- Turned by a handle, this screw draws a centrifuge rotor's lid down 18.5 mm.
- Heights from the rotor post's top, lid closed.
- Post, 17-4PH stainless: mouth tapering from 20 mm to an 18 mm bore at -2, bore to -10, then M16 x 2 to -34. It must seal after the lid's rim, which seals 6 mm before closing, so that air escapes.
- Lid bush: 18.05 mm bore, +8 to +22, sealed. A 28 mm thrust washer above reaches +23.5; a circlip below lifts the lid.
- Sleeve, 22 mm bore, +27.5 to +72. On it: handle, 10 mm thick, eye 22.1 x 17.1 mm; M16 x 1.5 nut.
- Inside: sealed 5 mm push rod, 7 mm stroke to a stop at +90.5; 9.4 mm spring on a 10 mm washer; 9 mm rod clip, shielded at rest.
- Loads: 20 kN from the lid if a bottle bursts (estimate); 700 N lift, 35 mm off-axis; 5 N m.
- Broth, ethanol, 121 °C steam.
- 800 yearly.

A burst bottle loads this screw hardest. The lid thread's relief, 13.2 mm outside and 6.5 inside, then carries 20,000 / 104 mm² = 193 MPa. Annealed 316 yields at about 205; I accept that margin for a burst. 316 stands broth, ethanol and steam, but run dry it can gall in the post's stainless thread: grease the thread, and again after each autoclaving.

It is turned from bar from both ends and passivated. Only two flats are milled, 17 mm apart: they take the handle's torque, so the nut just clamps.

- **Flange, 28 x 4 mm:** presses on the washer and carries the sleeve.
- **Seals:** 15.5 mm grooves squeeze 1.5 mm cord by 17% in the post and 15% in the bush. The lower ring meets the post's bore in the last 2 mm, after the rim has sealed.
- **Journal, 17.9 mm:** its shoulder stops 2 mm above the post's step. Overtightened, it lands there and spares the lid.
- **Bore:** 6.5 mm wide for 65 mm from the tip, so only about 22 mm is drilled to 5.2 mm, close round the rod. A 10 mm recess shields the clip. The spring's washer closes the rod seal's gland, which saves an inside groove.

The model, in build123d:

```python
"""Lid screw, upright, with z = 0 at its tip: 28.5 mm below the post's top when the lid is closed.

LEDGE_Z, BUSH_Z and SCREW_Z are heights in the rotor, where the post's top is at 191.
"""

from math import radians, tan
from build123d import *

LEDGE_Z = 223
POST_BORE = 18
LID_THREAD = 16
DISH_DEEP = 23
BUSH_H = 14
BUSH_Z = LEDGE_Z - DISH_DEEP - 1
SCREW_Z, SCREW_THREAD, SCREW_H = 162.5, 17, 119
JOURNAL_D, JOURNAL_Z = POST_BORE - 0.1, 20.5  # overtightened, the journal lands in the post and spares the lid
GROOVE_W = 2
GROOVE_D = 15.5
SEAL_ZS = (25.5, 43.5)
CLIP_D = 17
CLIP_H = 1.2
CLIP_Z = BUSH_Z - SCREW_Z - CLIP_H - 0.3
WASHER_H = 1.5
FLANGE_D, FLANGE_H, FLANGE_Z = 28, 4, BUSH_Z + BUSH_H + WASHER_H - SCREW_Z
STEM_D, STEM_AF = 22, 17
NUT_THREAD = 16
NUT_H = 8
NUT_RELIEF = 2.5
SPRING_BORE, SPRING_DEEP, GLAND_D, ROD_BORE, ROD_ROOM, ROD_ROOM_DEEP = 10.2, 30, 7.5, 5.2, 6.5, 65
GUARD_D, GUARD_DEEP = 10, 3.5  # the rod's end and its clip lie inside the tip
HANDLE_H = 10
HANDLE_Z = SCREW_H - 0.5 - NUT_H - HANDLE_H
ON_BASE = (Align.CENTER, Align.CENTER, Align.MIN)


def section(*corners):
    """Half of a section through the axis; a corner is (r, z) or (r, z, radius)."""
    with BuildSketch(Plane.XZ) as half:
        Polygon(*[corner[:2] for corner in corners], align=None)
        for r, z, *radius in corners:
            if radius:
                fillet(half.vertices().sort_by_distance((r, z))[0], radius[0])
    return half.sketch.face()


def grooves(sizes):
    """Sections of the ring grooves in a shaft, each as diameter, width and the height of its middle."""
    with BuildSketch(Plane.XZ) as rooms:
        for d, width, z in sizes.values():
            with Locations((d / 2, z)):
                Rectangle(5, width, align=(Align.MIN, Align.CENTER))
    return rooms.sketch


def drilled(d, deep, thread=0, thread_deep=0):
    """Room of a drilled and perhaps tapped hole, down from z = 0."""
    tapped = [(d / 2, -thread_deep), (thread / 2, -thread_deep), (thread / 2, 0)] if thread else [(d / 2, 0)]
    with BuildPart() as hole:
        revolve(section((0, 0), (0, -deep - d / 2 / tan(radians(59))), (d / 2, -deep), *tapped), Axis.Z)
    return hole.part


STEM_TOP, FLATS_Z = HANDLE_Z + HANDLE_H - NUT_RELIEF, HANDLE_Z - 1
SCREW_LOWER = [(LID_THREAD / 2 - 1.3, 0), (LID_THREAD / 2, 1.3), (LID_THREAD / 2, JOURNAL_Z), (JOURNAL_D / 2 - 0.5, JOURNAL_Z),
               (JOURNAL_D / 2, JOURNAL_Z + 0.8), (JOURNAL_D / 2, FLANGE_Z), (FLANGE_D / 2, FLANGE_Z)]
SCREW_UPPER = [(FLANGE_D / 2, FLANGE_Z + FLANGE_H), (STEM_D / 2 - 0.05, FLANGE_Z + FLANGE_H), (STEM_D / 2 - 0.05, STEM_TOP - 0.5), (STEM_D / 2 - 0.55, STEM_TOP),
               (NUT_THREAD / 2, STEM_TOP), (NUT_THREAD / 2, SCREW_H - 1), (NUT_THREAD / 2 - 1, SCREW_H)]
JOURNAL_GROOVES = {"lid thread relief": (LID_THREAD - 2.8, JOURNAL_Z - SCREW_THREAD, (JOURNAL_Z + SCREW_THREAD) / 2), "post O-ring groove": (GROOVE_D, GROOVE_W, SEAL_ZS[0]),
                   "circlip groove": (CLIP_D, CLIP_H + 0.1, CLIP_Z + CLIP_H / 2), "bush O-ring groove": (GROOVE_D, GROOVE_W, SEAL_ZS[1])}
STEM_GROOVES = {"nut thread relief": (NUT_THREAD - 2, NUT_RELIEF, STEM_TOP + NUT_RELIEF / 2)}

with BuildPart() as screw:
    revolve(section((0, 0), *SCREW_LOWER, *SCREW_UPPER, (0, SCREW_H)), Axis.Z)
    revolve(grooves(JOURNAL_GROOVES | STEM_GROOVES), Axis.Z, mode=Mode.SUBTRACT)
    with Locations([Rot(Z=angle) * Pos(0, STEM_AF / 2, FLATS_Z) for angle in (0, 180)]):
        Box(STEM_D, STEM_D, HANDLE_H, align=(Align.CENTER, Align.MIN, Align.MIN), mode=Mode.SUBTRACT)
    with Locations((0, 0, SCREW_H)):
        Hole(ROD_BORE / 2)
        Hole(SPRING_BORE / 2, SPRING_DEEP)
        Hole(GLAND_D / 2, SPRING_DEEP + GROOVE_W)
    add(drilled(ROD_ROOM, ROD_ROOM_DEEP), rotation=(180, 0, 0), mode=Mode.SUBTRACT)
    Cylinder(GUARD_D / 2, GUARD_DEEP, align=ON_BASE, mode=Mode.SUBTRACT)

result = screw.part
```
